Please design the side member of a small frame that carries a biscuit magazine over a conveyor. Two identical members make a frame; we build 120 frames a year.

Take x from the member's left end, y inwards from the frame's outer face, z up from the tops of its legs. Two legs, 25 wide and 12 thick, stand under it at x = 97 and 239, flush with the outer face. Crossbars 20 wide and 30 high join the members, with outer faces at x = 0 and 284 and undersides at z = 0; they are cut to suit. On one member a post, 30 x 20, stands on top at x = 53, and a 3 mm table meets the inner face, flush with the crossbars' tops.

Magazine, stack and the operator's hand press down with 150 N at most: either at x = 0, or through the post, up to 180 mm inwards of the member. Biscuits pass nearby; the frame is wiped daily.

Solid 304 flat bar, 15 x 30 mm, sawn to 284 and welded, is enough. It has no holes, so the same piece serves both sides. Tube would save weight but leave open ends to collect crumbs.

The 30 mm height brings the bar flush with the crossbars above and below. The 15 mm thickness covers the 12 mm legs and leaves an edge for the weld.

Stress does not size it. With 150 N at the free end, 84.5 mm beyond the leg's edge, bending is 12,700 / 2,250 = 5.6 MPa. Through the post, the offset load twists the bar with 27 N m, about 16 MPa. After welding, stainless needs only pickling, to take off the heat tint that would let it rust, and passivating, with no paint to chip near food.

The part in build123d (millimetres):

```python
"""Magazine bar."""

from build123d import *

BRIDGE_X = (1366, 1650)
ADD = Mode.ADD


def block(x0, x1, y0, y1, z0, z1, mode=ADD):
    with Locations(((x0 + x1) / 2, (y0 + y1) / 2, (z0 + z1) / 2)):
        Box(abs(x1 - x0), abs(y1 - y0), abs(z1 - z0), mode=mode)


with BuildPart() as part:
    block(0, BRIDGE_X[1] - BRIDGE_X[0], 0, 15, 0, 30)

result = part.part
```
